This shaft carries the rotor of a 1 kW servo motor and drives the customer's pulley or coupling. Positions are from the mounting face, minus being in front:
- output end 19 h6 from -35 to -4, with a 6 x 25 mm key centred at -20
- lip seal for 20 mm, -2.5 to 2.5
- bearing of 20 mm bore, 4 to 18, which must locate the shaft endwise
- rotor core and balance rings of 22 mm bore, 27.5 to 123.5
- bearing of 15 mm bore, 127 to 138
- encoder hub of 10 mm bore, 147 to 161, drawn on by a central M4 screw

It must bear 12 N m, and 390 N sideways at -20 while turning at up to 3,000 rpm. We make 4,000 a year.

Every seat is round and on one axis, so it is turned from C45 bar and ground between centres. The stresses are low. At the keyway 12 N m gives 12,000 / 1,214 = 10 MPa of shear, and under the front bearing the side load gives 390 x 31 / 785 = 15 MPa in bending.

The steps fall from a 27 mm collar in both directions, so each piece slides on from its own end. The collar stops the front bearing on one side and the rotor on the other. A retaining-ring groove in front of the bearing locks it endwise.

The rotor seat is 22.04 mm, a press fit. The step behind it is 20.5 mm, so the core passes over it and the rear bearing still has a shoulder. The seal's track should be hardened against wear by the lip.

The keyway is 5.97 mm wide to hold the key tight. The ends have M6 and M4 threads with centres for grinding.

CAD program (CadQuery, mm):

```python
"""Shaft."""

import math
import cadquery as cq

FLANGE_T = 8
HOUSING_L = 130
SHIELD_T = 8
SHAFT_D, SHAFT_OUT, COLLAR_OUT = 19, 35, 4  # 19 h6 for 31 mm; the seal's track stands out the last 4
KEY_W = 6
KEY_L = 25
KEY_DEPTH = 3.5
KEY_AT = -20
KEY_FIT = 0.03
LEAD_IN = 0.5
PRESS = 0.04
FRONT_BEARING, FRONT_BEARING_AT = (20, 47, 14, 28.6), 4  # 6204: bore, outside, width, inner ring
REAR_BEARING, REAR_BEARING_AT = (15, 35, 11, 21.4), 127  # 6202
SHAFT_RING = (19, 1.2, 2.6)
RING_PLAY = 0.1
STACK_AT = 30.5
STACK_L = 90
CORE_SEAT_D = 22
SHOULDER_D = 27
TAIL_SHOULDER_D = 20.5
BALANCE_T = 3
ENCODER_GAP = 1
TAIL_D = 10
TAIL_IN = 14
SHIELD_AT = FLANGE_T + HOUSING_L
SHIELD_END = SHIELD_AT + SHIELD_T
STACK_END = STACK_AT + STACK_L
ENCODER_AT = SHIELD_END + ENCODER_GAP
TAIL_END = ENCODER_AT + TAIL_IN


def tan(degrees):
    return math.tan(math.radians(degrees))


WASHER_AT = REAR_BEARING_AT + REAR_BEARING[2]


def shaft_steps():
    """Diameter and rear end of each step, from the output end."""
    groove, thick, _ = SHAFT_RING
    journal = FRONT_BEARING[0] + 0.01
    return [(SHAFT_D, -COLLAR_OUT), (journal, FRONT_BEARING_AT - thick - RING_PLAY), (groove, FRONT_BEARING_AT), (journal, FRONT_BEARING_AT + FRONT_BEARING[2]),
            (SHOULDER_D, STACK_AT - BALANCE_T), (CORE_SEAT_D + PRESS, STACK_END + BALANCE_T), (TAIL_SHOULDER_D, REAR_BEARING_AT),
            (REAR_BEARING[0] + 0.01, WASHER_AT + 1), (TAIL_D - 0.02, TAIL_END)]


def shaft_profile():
    steps, points, start = shaft_steps(), [], -SHAFT_OUT
    for k, (d, end) in enumerate(steps):
        r, first, last = d / 2, (1, 0.3, 0, 0, LEAD_IN, 0, 0, 0, 0)[k], (0, 0, 0, 0, LEAD_IN, LEAD_IN, LEAD_IN, LEAD_IN, LEAD_IN)[k]
        points += [(r - first, start), (r, start + first)] if first else [(r, start)]
        points += [(r, end - last), (r - last, end)] if last else [(r, end)]
        start = end
    return points


END_HOLES = ((6, 5, 14, 18), (4, 3.3, 11, 14))  # threaded 60 degree centre holes, front and rear: thread, core, their depths

(front, front_core, front_tap, front_deep), (rear, rear_core, rear_tap, rear_deep) = END_HOLES
front_hole = [(0, front_deep), (front_core / 2, front_deep), (front_core / 2, front_tap), (front / 2, front_tap), (front / 2, 1 / tan(30)), (front / 2 + 1, 0)]
rear_hole = [(rear / 2 + 0.5, 0), (rear / 2, 0.5 / tan(30)), (rear / 2, rear_tap), (rear_core / 2, rear_tap), (rear_core / 2, rear_deep), (0, rear_deep)]

shaft = (
    cq.Workplane("XZ")
    .polyline([(r, z - SHAFT_OUT) for r, z in front_hole] + shaft_profile() + [(r, TAIL_END - z) for r, z in rear_hole])
    .close()
    .revolve(360, (0, 0, 0), (0, 1, 0))
)
keyway = (
    cq.Workplane("XZ")
    .workplane(offset=SHAFT_D / 2 - KEY_DEPTH)
    .center(0, KEY_AT)
    .slot2D(KEY_L - KEY_FIT, KEY_W - KEY_FIT, 90)
    .extrude(KEY_W)
)

result = shaft.cut(keyway)
```
